Four servo motors on a welding robot carry an encoder board at the rear. One cap has to fit them all and bring the signal socket out at the side.

- Seat: a flat face with a rubber gasket, and eight M3 threads at (±40, ±23) and (±23, ±40) mm from the motor's axis.
- Board: 58 mm in diameter, its top 10 mm above the seat. Keep a space 58 mm across and 25 mm high for it and its wires. One ribbon loops 2.5 mm out past the board's edge, a quarter turn from the socket; leave room for it too.
- Socket: M10 × 0.75, pointing sideways, 18.5 mm above the seat. Its 13 mm hexagon clamps a wall of up to 4 mm against a nut inside.
- On the smaller motors, four screws with 10 mm heads on a 100 mm circle, at the corners, must be reached from behind with the cap on.
- Up to 90 °C, oil mist, spatter.
- 6,000 a year.

The board wants a tall middle, the screws want a wide foot, and the corners must stay open for a hex key. So an eight-sided dome, 73 mm across and with its top 30 mm above the seat, stands on a low 90 mm skirt whose corners are scooped out.

At 6,000 a year this is a moulding, in PBT with 30% glass for the heat and oil. Walls are 2.5 mm and the dome has 4° of draft. Posts under the skirt take the eight screws down to the seat. Eight small ribs brace the dome against the skirt.

The socket needs flat faces on a sloping wall. Inside, the mould leaves an upright flat for the nut. Outside, a 16 mm spot face is cut after moulding and a 10.2 mm hole is drilled through the 2.8 mm left. Drilling it afterwards saves a sliding core in the mould.

The model, in CadQuery:

```python
"""Encoder cap."""

import math
import cadquery as cq

DRAFT = 1.5
MEDIUM_SIDE = 90
CAP_SKIRT, CAP_HEIGHT, CAP_ACROSS, CAP_FLAT, CAP_WALL, CAP_SCREW, CAP_SOCKET_Z = 8, 30, 73, 34, 2.5, (40, 23), 18.5
CAP_FILLET = CAP_WALL / 2  # in the inside corners
SOCKET_THREAD = (10, 0.75)


def polar(radius, angle, centre=(0, 0)):
    return centre[0] + radius * math.cos(math.radians(angle)), centre[1] + radius * math.sin(math.radians(angle))


def rounded(corners):
    """The outline of a polygon whose corners (u, v, radius) are rounded."""
    discs = []
    for before, (u, v, r), after in zip([corners[-1], *corners], corners, [*corners[1:], corners[0]]):
        a, b = ((cq.Vector(p[0], p[1]) - cq.Vector(u, v)).normalized() for p in (before, after))
        turn = b.cross(a).z
        centre = cq.Vector(u, v) + (a + b) * (r / abs(turn))
        discs.append((centre.x, centre.y, math.copysign(r, turn)))
    return discs


def oblong(u0, u1, v0, v1, r):
    return rounded([(u0, v0, r), (u1, v0, r), (u1, v1, r), (u0, v1, r)])


def fourfold(corners):
    """Corners or places repeated every quarter turn."""
    return [(u * c - v * s, u * s + v * c, *rest) for c, s in ((1, 0), (0, 1), (-1, 0), (0, -1)) for u, v, *rest in corners]


def octagon(across, flat, r):
    return rounded(fourfold([(across / 2, -flat / 2, r), (across / 2, flat / 2, r)]))


def grown(discs, by):
    return [(u, v, r + by) for u, v, r in discs]


def arcs(discs):
    """Start, middle and end of the arc that each disc gives to its outline."""
    normals = []
    for a, b in zip(discs, [*discs[1:], discs[0]]):
        lean = math.acos(max(-1, min(1, (a[2] - b[2]) / math.dist(a[:2], b[:2]))))
        normals.append(math.degrees(math.atan2(b[1] - a[1], b[0] - a[0]) - lean))
    found = []
    for (u, v, r), start, end in zip(discs, [normals[-1], *normals], normals):
        sweep_angle = (end - start) % 360 if r > 0 else -((start - end) % 360)
        found.append([polar(r, start + sweep_angle * part, (u, v)) for part in (0, 0.5, 1)])
    return found


def outline(level, discs):
    """The closed wire of an outline, laid at a height."""
    bends = arcs(discs)
    wire = cq.Workplane("XY", origin=(0, 0, level)).moveTo(*bends[-1][2])
    for start, middle, end in bends:
        wire = wire.lineTo(*start).threePointArc(middle, end)
    return wire.close()


def pad(discs, start, end, draft=DRAFT, edge=0):
    """An outline drawn upwards from start to end, with draft and a rounded edge at its end."""
    boss = outline(start, discs).extrude(end - start, taper=draft)
    return boss.faces(">Z").edges().fillet(edge) if edge else boss


def sharp_edges(body, hollow=False, near=lambda p: True):
    """The edges of a casting that are to be rounded, or its hollow ones that are to be filleted."""
    part = body.solids().val()
    found = []
    for edge in part.Edges():
        faces = edge.ancestors(part, "Face").Faces()
        point = edge.positionAt(0.5)
        if len(faces) == 2 and near(point):
            a, b = (face.normalAt(point) for face in faces)
            if a.dot(b) < 0.995 and part.isInside(point + (a - b).normalized() * 0.2) == hollow:
                found.append(edge)
    return found


def blend(casting, boss, r):
    """Adds a boss or rib to the casting, with a fillet round its foot."""
    casting = casting.union(boss)
    foot = sharp_edges(casting, True, lambda p: boss.val().distance(cq.Vertex.makeVertex(p.x, p.y, p.z)) < 0.01)
    return casting.newObject(foot).fillet(r)


CAP_SCREWS = fourfold([CAP_SCREW, CAP_SCREW[::-1]])
CAP_SOCKET_X, CAP_NUT_X = 1.4 - CAP_ACROSS / 2, 4.2 - CAP_ACROSS / 2


def fluted(side, flute, r):
    """A square whose corners are scooped out for the flange's screws."""
    return rounded(fourfold([(side / 2, flute, r / 2), (flute, flute, r), (flute, side / 2, r / 2)]))


def tapered_pins(places, d, start, end):
    """Pins that narrow from start down to end."""
    length = start - end
    pin = cq.Solid.makeCone(d / 2 - length * math.tan(math.radians(1)), d / 2, length, cq.Vector(0, 0, end))
    return cq.Workplane("XY").pushPoints(places).eachpoint(lambda at: pin.moved(at))


def encoder_cap_skin():
    skin = pad(fluted(MEDIUM_SIDE, 29, 8), 0, CAP_SKIRT, edge=1)
    skin = skin.union(pad(octagon(CAP_ACROSS, CAP_FLAT, 8), CAP_SKIRT - 1, CAP_HEIGHT, 4, 3))
    for side in (-1, 1):  # a rib beside each screw
        for root, tip in zip(fourfold([(34.6, side * 15.5, 1.1)]), fourfold([(42.5, side * 17.5, 1.1)])):
            skin = skin.union(pad([root, tip], CAP_SKIRT - 1, CAP_SKIRT + 7, 2, 0.5))
    skin = skin.newObject(sharp_edges(skin, True)).fillet(CAP_FILLET)
    return skin.cut(tapered_pins(CAP_SCREWS, 3.8, CAP_SKIRT + 1, -1))


def encoder_cap_room():
    room = pad(grown(fluted(MEDIUM_SIDE, 29, 8), -CAP_WALL), -1, CAP_SKIRT - CAP_WALL)
    room = room.cut(tapered_pins(CAP_SCREWS, 9, CAP_SKIRT - 1, -2))
    room = room.newObject(sharp_edges(room, near=lambda p: 0 < p.z < CAP_SKIRT / 2)).fillet(1.5)  # where the bosses join the skirt
    room = room.faces(">Z").edges().fillet(CAP_FILLET)
    room = blend(room, pad(grown(octagon(CAP_ACROSS, CAP_FLAT, 8), 0.5 - CAP_WALL), -1, CAP_HEIGHT - CAP_WALL, 4, CAP_FILLET), 3)
    # seat of the socket's nut, which narrows downwards
    seat = pad(oblong(CAP_SOCKET_X, CAP_NUT_X + 0.05, -8, 8, 0.5), 1 - CAP_HEIGHT, 8 - CAP_SOCKET_Z, 0.6)
    return room.cut(seat.rotate((0, 0, 0), (1, 0, 0), 180))


# the socket's spotface and hole
spotface = cq.Workplane("YZ", origin=(CAP_SOCKET_X - 2, 0, CAP_SOCKET_Z)).circle(16 / 2).extrude(2)
socket_hole = cq.Workplane("YZ", origin=(CAP_SOCKET_X - 2, 0, CAP_SOCKET_Z)).circle((SOCKET_THREAD[0] + 0.2) / 2).extrude(2 + 5)

result = encoder_cap_skin().cut(encoder_cap_room()).cut(spotface).cut(socket_hole)
```
